- Keeps rain out of the fan outlet in a delivery robot's rear shell, and lets about 4 litres of warm air a second escape.
- Five level slots, each 56 × 7 mm, stacked at a pitch of 12 mm. Datum: the middle slot's centre.
- The shell is painted plastic, and bulges gently rearward: radius 900 mm in plan, 2500 mm upright.
- Neighbours on the shell: a stop button's head 52 mm to one side, a hatch 60 mm below, a seam 48 mm above.
- Passers-by may knock against it.
- No holes may be added to the shell.
- 50 robots a year, one each.

Rain falls and runs down the shell, so the cowl is closed above and at the sides and open only below. Its roof slopes, to shed water. The rear wall hangs to 35 mm below the middle slot, which is 7.5 mm lower than the lowest slot's edge.

Inside it is 64 mm wide, and its wall stands about 24 mm off the shell. That gives an outlet of some 1,500 mm², and 4 litres a second leave at about 2.6 m/s. Outside it is 70 mm wide, so a hand still has 17 mm beside the stop button.

Its front edges must follow a shell curved two ways, which sintered PA12 does without a mould. They stand off by 0.24 mm for the adhesive, as there may be no screws. The side walls are 3 mm thick, to give the bond width, and the rear wall is 2 mm. The edge between roof and rear wall is rounded to 10 mm against knocks. Left square, the other outer edges could graze a passer-by or a hand that reaches for the stop button. So the rear wall's upright edges and the roof's side edges are rounded to 2 mm. The lower rim's outer edge is rounded to 1 mm, which leaves half of the rear wall's thickness flat. The cowl is sanded and painted like the shell.

The part in CadQuery (millimetres):

```python
"""Vent cowl. Roofs the fan's slots; the air leaves downward.

X forward, Y left, Z up; the origin is on the floor between the robot's drive wheels.
The middle slot's centre lies at (-398.5, 72, 370).
"""

import math
import cadquery as cq

NOSE, NOSE_Z, NOSE_CROWN_PLAN, NOSE_CROWN_SIDE = 325, 200, 700, 680
TAIL, TAIL_CROWN_PLAN, TAIL_CROWN_SIDE = -405, 900, 2500
WAIST, WAIST_X, WAIST_Z, FLANK_CROWN_PLAN, FLANK_CROWN_END = 242, 10, 235, 2750, 780
ROOF, ROOF_X, ROOF_CROWN_SIDE, ROOF_CROWN_END = 526, -260, 3600, 1100
HUMP, HUMP_X, HUMP_RUN = 18, -160, 110
SHOULDER_BLEND, CORNER_BLEND = 60, 100
SKIN_CENTRE, SKIN_RAYS, SKIN_RINGS = (-35, 0, 120), 104, 36
WALL = 3
TRIM_WALL = 2
BOND = 0.2
BED = 1.2 * BOND  # a glue line on the free face of a forming
FAN_AT = (72, 370)
COWL, COWL_W = [(-385, 48), (-426, 24), (-426, -35), (-385, -35)], 70  # x, and height over the fan's middle
COWL_BEND = 10


def blend(a, b, width):
    return max(a, b) + (max(width - abs(a - b), 0) / width) ** 3 * width / 6


def skin_level(x, y, z):
    """Zero on the skin, negative inside it."""
    rise = min(max((HUMP_X - x) / HUMP_RUN, 0), 1)
    nose = x - NOSE + (y**2 / NOSE_CROWN_PLAN + (z - NOSE_Z) ** 2 / NOSE_CROWN_SIDE) / 2
    tail = TAIL - x + (y**2 / TAIL_CROWN_PLAN + (z - WAIST_Z) ** 2 / TAIL_CROWN_SIDE) / 2
    side = abs(y) - WAIST + ((x - WAIST_X) ** 2 / FLANK_CROWN_PLAN + (z - WAIST_Z) ** 2 / FLANK_CROWN_END) / 2
    roof = z - ROOF + ((x - ROOF_X) ** 2 / ROOF_CROWN_SIDE + y**2 / ROOF_CROWN_END) / 2 - HUMP * rise**2 * (3 - 2 * rise)
    return blend(blend(blend(side, roof, SHOULDER_BLEND), nose, CORNER_BLEND), tail, CORNER_BLEND)


def skin_slope(x, y, z, step=0.01):
    level = skin_level(x, y, z)
    return level, [(v - level) / step for v in (skin_level(x + step, y, z), skin_level(x, y + step, z), skin_level(x, y, z + step))]


def on_skin(start, way, proud=0):
    """Where a line from inside the body stands so far proud of the skin."""
    near, far = 0, 700 / math.hypot(*way)
    for _ in range(21):
        middle = (near + far) / 2
        point = [s + middle * w for s, w in zip(start, way)]
        level, slope = skin_slope(*point)
        near, far = (middle, far) if level < proud * math.hypot(*slope) else (near, middle)
    return cq.Vector(*point)


def skin_normal(point):
    return cq.Vector(*skin_slope(*point.toTuple())[1]).normalized()


def closed_curve(points):
    return cq.Wire.assembleEdges([cq.Edge.makeSpline(points, periodic=True, parameters=list(range(len(points) + 1)))])


def rays(rise):
    reach = (NOSE - TAIL) / 2 * math.cos(rise), WAIST * math.cos(rise), (ROOF - SKIN_CENTRE[2]) * math.sin(rise)
    return [(-reach[0] * math.cos(turn), -reach[1] * math.sin(turn), reach[2]) for turn in (math.tau * k / SKIN_RAYS for k in range(SKIN_RAYS))]


def skin(proud):
    """The whole body as one solid, lofted through rings from the sill to the middle of the roof."""
    centre = (*SKIN_CENTRE[:2], SKIN_CENTRE[2] + proud / 10)
    rings = [[on_skin(centre, way, proud) for way in rays(math.radians(89.7 * k / SKIN_RINGS))] for k in range(SKIN_RINGS + 1)]
    crest = on_skin(centre, (0, 0, 1), proud)
    normal = skin_normal(crest)
    rings[-1] = [p - normal * (p - crest).dot(normal) for p in rings[-1]]
    return cq.Solid.makeLoft([closed_curve(ring) for ring in rings])


def hood(x, z, width):
    """The cowl's side view, drawn out to a width about the fan's middle."""
    return (
        cq.Workplane("XZ", origin=(x, FAN_AT[0] + width / 2, z))
        .polyline(COWL)
        .close()
        .extrude(width)
        .edges("|Y")
        .edges("<X")
        .edges(">Z")
        .fillet(COWL_BEND)
    )


cowl = hood(0, FAN_AT[1], COWL_W)
cowl = cowl.edges("|Z").edges("<X").fillet(2)  # runs on round the bend and along the roof's sides
cowl = cowl.faces("<Z").edges().fillet(1)  # the lower rim
cowl = cowl.cut(hood(TRIM_WALL, FAN_AT[1] - 2, COWL_W - 2 * WALL))
cowl = cowl.cut(cq.Workplane(obj=skin(BED)))

result = cowl
```
